Each motor of a small quadcopter sits in a pod that is open below. This part shuts the pod, covers the leads and is the landing leg. Datum: floor on the motor's axis, x toward the aircraft's centre, mm.

- Pod: bottom z 7, 9.4 diameter; the 7 diameter motor ends there too.
- Pod openings at the bottom edge: two slots about 2.96 wide at ±y, one window about 3.36 wide at −x.
- Lead channel: face x 5.5, 4.6 to 4.8 wide, with a groove 2 wide at the bottom edge that narrows to 1.6 at the top.
- Lugs beside the channel: y ±2.4 to ±3.5, out to x 6.3, flat tops z 14, sloped below.
- A cover strip 4 wide starts at x 5.75 with its underside at z 19.03; its tip needs support.
- Two 0.6 leads leave the motor near the axis and rise at x 4.6.
- Landing: 8 N upward.
- Removable for motor changes.
- 800,000 a year.

The lugs decide the material. To snap on, the upright cover must bend outward about 0.73 mm over the 7.3 mm between sole and ears. At 1.3 mm thick near the sole that strains it 1.5 × 1.3 × 0.73 / 7.3² = 2.7 %. Polypropylene takes this again and again, so the foot can come off for a motor change.

It is one moulding. A 1.2 mm sole closes the pod under the motor. The cover passes between the lugs, and two ears spread over their tops with 0.3 mm to spare. Its tip reaches z 18.95, just under the cover strip, and keeps it from dropping. Three keys, 3.5 mm high, stand in the pod's slots and window and stop the foot turning or shifting.

A trough 1.6 mm wide lets the leads turn below the motor without being pinched. The keel under it runs down into the leg, which stands at x 5.4, on the side where the arm carries the load.

The part in build123d (millimetres):

```python
"""Motor foot."""

import functools
import math
from build123d import *

WALL = 1.0
DRAFT = 1.0
PLAY = 0.2
CATCH_PLAY = 0.3  # behind every barb, so that it drops in at the worst of its sizes
RING_IN = 24
ARM_W = 4
ARM_GROOVE = 1.6
ARM_ROWS = [(4, 19.6, 23.5), (RING_IN + WALL, 24.2, 28.7)]  # radius, bottom, top
MOTOR_D, MOTOR_L, MOTOR_TOP = 7, 20, 27  # 720 coreless motor
POD_BOTTOM = MOTOR_TOP - MOTOR_L
POD_R = (4.7, 4.9, 4.7)  # at bottom, waist and top
POD_SLOT_W = 2.6
POD_SLOT_TOP = 17.3
POD_WINDOW_W = 3
CHANNEL_OUT, CHANNEL_HALF = 5.6, 2.4  # the leads' way up the pod's inboard side
CLIP_Z = 14
CLIP_HALF = 3.5
FOOT_SOLE, FOOT_KEEL, FOOT_KEY_H, COVER_TAPER = POD_BOTTOM - 1.2, 3.5, 3.5, 0.4
LEG_X, LEG_W = 5.4, 2.5


def slope(degrees):
    return math.tan(math.radians(degrees))


def across(y):
    """The x-z plane at y; it faces -y."""
    return Plane.XZ.offset(-y)


def outline(corners, plane=Plane.XY):
    """A face through corners (u, v) or (u, v, radius)."""
    face = Face(Wire.make_polygon([(c[0], c[1], 0) for c in corners]))
    for c in corners:
        if len(c) > 2:
            face = face.fillet_2d(c[2], [face.vertices().sort_by_distance((c[0], c[1], 0))[0]])
    return plane * face


def both(half):
    """The corners of an outline that is symmetric about u = 0."""
    return [*half, *((-c[0], *c[1:]) for c in reversed(half))]


def arm_bottom(r):
    (r0, z0, _), (r1, z1, _) = ARM_ROWS
    return z0 + (z1 - z0) * (r - r0) / (r1 - r0)


@functools.cache
def make_motor_foot():
    """Shuts the motor into its pod, covers the leads and is the landing leg. Three keys stand in the pod's slots and two ears snap on."""
    low, top, cover, half = POD_R[0], POD_BOTTOM, CHANNEL_OUT - 0.1, CHANNEL_HALF - PLAY
    ear, tip, toe = CLIP_Z + CATCH_PLAY, arm_bottom(CHANNEL_OUT) - WALL, LEG_W / 2
    with BuildPart() as foot:
        revolve(outline([(0, FOOT_SOLE), (low - 0.1, FOOT_SOLE, 0.9), (low, top), (0, top)], Plane.XZ), Axis.Z)
        # Keel under the turn of the leads, which runs down into the leg and up into the cover with its ears
        keel = [(-2.6, FOOT_SOLE), (-0.3, FOOT_KEEL, 2), (LEG_X - toe - 0.6, FOOT_KEEL - 0.4, 1.5), (LEG_X - toe, 0, 1), (LEG_X + toe, 0, 1)]
        plate = [(cover + 1.3, top), (cover + 1.18, tip), (cover + 0.12, tip), (cover, top), (-2.6, top)]
        face = [(toe - 0.1, 0, 1), (half - COVER_TAPER - 0.05, FOOT_KEEL + 0.6, 3), (half - COVER_TAPER, top), (half, ear), (CLIP_HALF, ear), (CLIP_HALF, ear + 1.2), (ARM_W / 2, ear + 2.6), (ARM_W / 2 - 0.05, tip)]
        with BuildPart(mode=Mode.PRIVATE) as leg:
            extrude(outline(keel + plate, Plane.XZ), ARM_W, both=True)
            extrude(outline(both(face), Plane.YZ), 8, both=True, mode=Mode.INTERSECT)
        add(leg.part)
        # Keys that fill the mouths of the pod's slots and window
        for angle, width in ((0, POD_SLOT_W), (90, POD_WINDOW_W), (180, POD_SLOT_W)):
            mouth = width / 2 + (POD_SLOT_TOP - top) * slope(DRAFT) - 0.03
            key = both([(mouth, top), (mouth - 0.06, top + FOOT_KEY_H - 0.5), (mouth - 0.35, top + FOOT_KEY_H)])
            add(Solid.extrude(outline(key, across(MOTOR_D / 2 + 0.1)), (0, 0.8, 0)).rotate(Axis.Z, angle))
        # Room for the turn of the leads
        trough = [(0, top), (0.1, FOOT_KEEL + 1, 1.2), (cover - 0.05, FOOT_KEEL + 0.6, 1), (cover, top)]
        extrude(outline(trough, Plane.XZ), ARM_GROOVE / 2, both=True, mode=Mode.SUBTRACT)
    return foot.part


result = make_motor_foot()
```
